A gearmotor hangs on its driven shaft and must be kept from turning. The part we need bolts to the gearbox face, which has eight M12 threads, 18 mm deep, on a 150 mm circle, the first at 22.5° from the line to the anchor. It carries a pin with a 24.6 mm tail, to be welded in, 425 mm from the shaft's axis. The pin is held in a rubber-like bush whose middle lies 106.5 mm out from the gearbox face. Torque peaks at 2,000 N m either way. A sleeve of 70 mm and a nut of 75 mm diameter turn at the centre, and a wheel hub stands 22 mm from the gearbox face, opposite the bolts. Indoor use; 20 a year.

At 425 mm the peak torque becomes 4.7 kN at the pin. A flat plate carries that easily on edge, at under 30 MPa. The harder load is twist, because the bush sits about 100 mm out from the plate: 4.7 kN × 100 mm = 0.47 kN m.

Near the pin the plate is about 102 mm wide. At 12 mm thick the twist gives about 103 MPa of shear. At 8 mm it would give about 230, past the shear yield of S355. Thicker is limited too: 12 mm plus a 7.5 mm bolt head leaves 2.5 mm to the hub.

The outline tapers from a 98 mm radius round the bolts to 45 mm round the pin. A 100 mm hole clears sleeve and nut, and a 25 mm hole takes the pin's tail. It is laser-cut, its open edges are broken by hand, and it is painted black.

CAD program (CadQuery, mm):

```python
"""Torque arm."""

from math import acos, cos, sin
import cadquery as cq

EDGE_BREAK = 0.3  # on cut edges that lie open to the hand
TORQUE_R = 425
TORQUE_T = 12
TORQUE_TAIL = 25
TORQUE_TIP_R = 45
GEAR_PCD = 150
CLEAR = {3: 3.4, 4: 4.5, 5: 5.5, 6: 6.6, 8: 9, 10: 11, 12: 13.5, 16: 17.5, 20: 21}

HUB_R = 98
HUB_BORE = 100

# where the straight flanks touch the hub and the tip
angle = acos((HUB_R - TORQUE_TIP_R) / TORQUE_R)
hub_x, hub_y = HUB_R * cos(angle), HUB_R * sin(angle)
tip_x, tip_y = TORQUE_R + TORQUE_TIP_R * cos(angle), TORQUE_TIP_R * sin(angle)

arm = (
    cq.Workplane("XY")
    .moveTo(hub_x, -hub_y)
    .lineTo(tip_x, -tip_y)
    .threePointArc((TORQUE_R + TORQUE_TIP_R, 0), (tip_x, tip_y))
    .lineTo(hub_x, hub_y)
    .threePointArc((-HUB_R, 0), (hub_x, -hub_y))
    .close()
    .extrude(TORQUE_T)
    .faces(">Z")
    .workplane(origin=(0, 0, TORQUE_T))
    .hole(HUB_BORE)
    .pushPoints([(TORQUE_R, 0)])
    .hole(TORQUE_TAIL)
)

# the screw holes keep sharp edges, so they follow the edge break
result = (
    arm.faces("|Z")
    .edges()
    .chamfer(EDGE_BREAK)
    .faces(">Z")
    .workplane(origin=(0, 0, TORQUE_T))
    .polarArray(GEAR_PCD / 2, 22.5, 360, 8)
    .hole(CLEAR[12])
)
```
